Design the carrier that makes five battery cells and their protection board one unit, built on the bench and lowered into a robot. 2,000 a year. x is across, y along with the front at -y, z up from the track.

The cells are 97 x 14 x 63, 150 g each, and stand on edge with bottoms at z = 15. Three fill y = -71 to -29, two y = 43 to 71. Their terminal ends are at x = 44; the bars welded there start at z = 20.5. Straps hold the cells' tops down to z = 71.

The board's back lies at x = 50, with four 2.9 x 9.5 tapping screws at z = 66.5 and y = -76.5, -22.5, 28 and 76.5. Leave room behind it for solder joints: the supply socket's round y = -26, z = 39.5, and the fuse holder's four at y = 40.3 and 43.7, z = 61 and 71. A thermistor, 8 x 4, sits on the foremost face at x = 16, z = 56.

Between the groups, a gearbox reaches z = 52.6 and a cross tie beside it z = 53 when they swing up, and a circuit board, x = -66 to 44, z = 56.6. Body ribs support the carrier at z = 13.2. A crash gives the empty robot 63 m/s².

The cells stand in two groups with motors between, so the tray is two boxes joined by two bridges. The bridge at the closed end starts at z = 60, over the circuit board; the other starts at 54, over the gearbox and 1 above the cross tie at its highest.

It is moulded in flame-retardant PC-ABS, as it touches the cells. Walls are 1.6, with 0.3 play round each group at the floor, which the draft opens to 0.8 at the top. In a crash three cells push with only 28 N. The walls stop at z = 70, below the straps.

Each box is open at the top and at the terminal end, so that the welded groups drop in. A low sill, up to z = 20, stops the cells there and stays under the bars.

Four lugs, 10 x 7 x 7, take the board's screws in 2.2 holes. A slide in the mould forms these holes, the board's flat seat and the hollows for solder joints. The fuse holder's joint at y = 40.3, z = 71, about 3 wide, would overlap the bridge's top edge by 0.5 and hold the board off its seat, so that edge has a hollow too, 3 wide and 1.5 deep. At 7 wide, the lug at y = -22.5 would stand only 0.5 to 0.7 from the box's wall, which would leave a blade of mould steel that thin and 7 high, too weak to last. This lug is therefore 8 wide: the extra 1 is on that side and joins it to the wall. A notch in the front wall lets the thermistor lie on its cell.

The model, in CadQuery:

```python
"""Pack tray."""

import math
import cadquery as cq

draft, rib_draft = 1, 0.5
cell_l = 97
cell_t = 14
terminal_h = 2
cell_end_x, cell_seat_z, block_y, cell_play = 44, 15, 71, 0.3
tray_wall, tray_z, tray_top_z, tray_sill_z = 1.6, 13.2, 70, 20
bridge_t, bridge_zs, lug_size = 2.4, (60, 54), (10, 7, 7)
tray_x = cell_end_x - cell_l - cell_play - tray_wall
busbar_t = 1
busbar_x = cell_end_x + terminal_h
blocks = [(3, -block_y + 1.5 * cell_t), (2, block_y - cell_t)]  # cells in each block, and its middle
probe_size, probe_x, probe_z = (8, 4, 1.2), 16, 56  # thermistor on the foremost cell
guard_gap = 3  # from the bars to the board's back; the longest solder pins end 1.3 short of the 0.5 thick strips that insulate the bars
guard_x = busbar_x + busbar_t + guard_gap
guard_screws = [(y, tray_top_z - lug_size[2] / 2) for y in (-76.5, -22.5, 28, 76.5)]
fuse_at = (42, 66)
guard_plugs = {"load": (-26, 39.5), "probe": (-77.5, probe_z), "data": (9, 64)}


def tan(degrees):
    return math.tan(math.radians(degrees))


def four(across, along):
    """The corners of a centred rectangle."""
    return [(i * across / 2, j * along / 2) for j in (-1, 1) for i in (-1, 1)]


def pins(points, root_x, tip_x, tip_d, angle=draft):
    """Drafted cored holes along -x, narrowest at the tip."""
    length = root_x - tip_x
    cone = cq.Solid.makeCone(
        tip_d / 2 + length * tan(angle), tip_d / 2, length, cq.Vector(0, 0, 0), cq.Vector(0, 0, -1)
    )
    return (
        cq.Workplane("YZ", origin=(root_x, 0, 0))
        .pushPoints(points)
        .eachpoint(lambda loc: cone.moved(loc), True)
    )


def rib(x0, x1, y0, y1, root_z, tip_z, angle=rib_draft):
    """A drafted rib; the sizes are those of its tip."""
    width, depth = abs(x1 - x0), abs(y1 - y0)
    growth = 2 * abs(root_z - tip_z) * tan(angle)
    return (
        cq.Workplane("XY", origin=((x0 + x1) / 2, (y0 + y1) / 2, tip_z))
        .rect(width, depth)
        .workplane(offset=root_z - tip_z)
        .rect(width + growth, depth + growth)
        .loft()
    )


def tray_pockets():
    """The room for the two blocks of cells, open upward and on the terminal side, and the thermistor's notch."""
    pockets = cq.Workplane()
    for cells, y in blocks:
        half = cells * cell_t / 2 + cell_play
        pockets = pockets.union(rib(tray_x + tray_wall, guard_x + 2, y - half, y + half, tray_top_z, cell_seat_z))
    half = (probe_size[0] + 14) / 2
    notch = rib(
        probe_x + 5 - half, probe_x + 5 + half, -block_y - 4, -block_y + 2, tray_top_z, probe_z - probe_size[1], 3
    )
    return pockets.union(notch)


def make_pack_tray():
    tray = cq.Workplane()
    for cells, y in blocks:
        half = cells * cell_t / 2 + cell_play + tray_wall
        block = rib(tray_x, guard_x + 1, y - half, y + half, tray_top_z, tray_z)
        tray = tray.union(block.faces("<Z").edges().fillet(0.8))
    # two bridges over the motors, and lugs for the board's screws
    tray = tray.union(rib(tray_x - 1, tray_x - 1 + bridge_t, -block_y, block_y, tray_top_z, bridge_zs[0]))
    tray = tray.union(rib(guard_x - bridge_t, guard_x + 1, blocks[0][1], blocks[1][1], tray_top_z, bridge_zs[1]))
    for (y, _), extra in zip(guard_screws, (0, 1, 0, 0)):  # the second lug is wider, to join the box's wall
        tray = tray.union(
            rib(
                guard_x - lug_size[0], guard_x + 1,
                y - lug_size[1] / 2 - extra, y + lug_size[1] / 2,
                tray_top_z, tray_top_z - lug_size[2],
            )
        )
    tray = tray.cut(tray_pockets())
    # a sill stops every cell below its terminals
    for cells, y in blocks:
        half = cells * cell_t / 2 + 1
        tray = tray.union(
            rib(
                cell_end_x + cell_play, cell_end_x + cell_play + tray_wall,
                y - half, y + half,
                cell_seat_z, tray_sill_z,
            )
        )
    # everything ends flush at the board's back
    tray = tray.cut(cq.Workplane("YZ", origin=(guard_x, 0, 0)).rect(200, 200).extrude(10))
    # holes for the board's screws, and room for the solder joints of fuse holder and supply socket
    return (
        tray.cut(pins(guard_screws, guard_x, guard_x + 1.2 - lug_size[0], 2.2, rib_draft))
        .cut(pins([(fuse_at[0] + y, fuse_at[1] + x) for x, y in fuse_pins[:2]], guard_x, guard_x - 1.5, 3))  # the two joints over the bridge
        .cut(pins([guard_plugs["load"]], guard_x, guard_x - 2, 8))
    )


fuse_pins = four(9.9, 3.4)

result = make_pack_tray()
```
